- Needed: the bearing housing for the steered front end of a 400 kg indoor vehicle, 300 a year. Heights are from the top of the deck that it sits on.
- Deck: steel, 20 thick, with a 62.4 hole and four M8 threads on a 90 circle.
- Bearings: two sealed 6205 (25 x 52 x 15), the lower from -16 to -1, the upper from 59 to 74.
- The steering pin's shoulder pushes the lower inner ring upward.
- Loads: 1,900 N upward from the wheels when the vehicle brakes, and an estimated 4,200 N sideways, 44 below the datum, when the steering swings on to its stop.
- Room: a steering lever turns 84 above the deck and an arm 34 below it; on the deck the nut of a switch stands 65 from the axis, the vehicle's nose plate 72 and ballast 90.
- It may have to come out for new bearings.

The sideways load decides the layout. With bearing centres 75 apart, the blow puts 4,200 x 110.5/75 = 6.2 kN on the lower bearing and 2.0 kN on the upper. Both seats must be in line, so they belong in one turned piece. S235 bar is ample, and zinc plating protects it.

The seats are 51.988, a light press for the outer rings. They are plugged for plating, as 0.008 of zinc on the wall would raise the interference from 0.012 to 0.028. Between them a 45 bore leaves a shoulder for each ring. The lower shoulder takes the wheels' upward push.

A flange 110 in diameter and 8 thick rests on the deck, with four 9 mm holes. The push tries to lift it, which puts 475 N on each M8 screw; the sideways blow adds about 1.1 kN to the most loaded one. In return the whole unit lifts out from above. The 62 barrel below the flange fits the deck's hole with 0.2 all round and leaves a 5 wall round the lower bearing. Above the deck there is room for 68, and 8 of wall.

The part in build123d (millimetres):

```python
"""Kingpin housing. z = 0 is the floor; the deck's top, from which the brief measures, is z = 246."""

from math import acos, cos, radians, sin, tan
from build123d import *

clear = {3: 3.4, 4: 4.5, 5: 5.5, 6: 6.6, 8: 9, 10: 11, 12: 13}  # ISO 273 clearance holes
tight = 0.012
king_deck_z = 226
king_deck_t = 20
king_low = 230
king_high = 305
king_bolts = 90
X, Y, Z = Vector(1, 0, 0), Vector(0, 1, 0), Vector(0, 0, 1)
CUT = Mode.SUBTRACT
both = (-1, 1)


def at(point, way=Z, x_dir=None):
    """A place whose z points along way."""
    return Location(Plane(point, x_dir=x_dir or (Y if abs(Vector(way).X) > 0.9 else X - way * way.X), z_dir=way))


def polar(r, angle, centre=(0, 0)):
    return (centre[0] + r * cos(radians(angle)), centre[1] + r * sin(radians(angle)))


def circle_of(d, count, first=45, centre=(0, 0)):
    return [polar(d / 2, first + k * 360 / count, centre) for k in range(count)]


def outline(points, mode=Mode.ADD):
    """A face in the open sketch through (x, y) or (x, y, corner radius)."""
    corners = []
    for k, point in enumerate(points):
        here, r = Vector(point[:2]), point[2] if len(point) > 2 else 0
        a, b = ((Vector(points[(k + n) % len(points)][:2]) - here).normalized() for n in both)
        half = acos(max(-1, min(1, a.dot(b)))) / 2
        corners.append([here + a * (r / tan(half)), here + (a + b).normalized() * (r / sin(half) - r), here + b * (r / tan(half))] if r else [here])
    with BuildLine() as rim:
        for corner, following in zip(corners, corners[1:] + corners[:1]):
            if len(corner) == 3:
                ThreePointArc(*corner)
            if (following[0] - corner[-1]).length > 1e-6:
                Line(corner[-1], following[0])
    make_face(rim.edges(), mode=mode)


def rods(d, points, way, length, mode=Mode.ADD):
    with Locations(*[at(point, way) for point in points]):
        Cylinder(d / 2, length, align=(Align.CENTER, Align.CENTER, Align.MIN), mode=mode)


def bores(d, points, way, depth):
    rods(d, points, way, depth, CUT)


def turned(*profile, mode=Mode.ADD):
    """Revolves (diameter, z) or (diameter, z, chamfer) about z."""
    flat, points = [Vector(p[0] / 2, p[1]) for p in profile], []
    for k, (here, p) in enumerate(zip(flat, profile)):
        points += [here + (flat[(k + n) % len(flat)] - here).normalized() * p[2] for n in both] if len(p) > 2 else [here]
    with BuildSketch(Plane.XZ) as section:
        outline([(p.X, p.Y) for p in points])
    revolve(section.sketch, Axis.Z, mode=mode)


low, seat, top, bore = king_low - 2, king_deck_z + king_deck_t, king_high + 15, 52 - tight
with BuildPart() as p:
    turned((bore, low, 0.5), (62, low, 1), (62, seat), (110, seat, 0.5), (110, seat + 8, 0.5), (68, seat + 8), (68, top, 1), (bore, top, 0.5), (bore, king_high), (45, king_high), (45, king_low + 15), (bore, king_low + 15))
    bores(clear[8], [(*q, seat) for q in circle_of(king_bolts, 4, 0)], Z, 8)

result = p.part
```
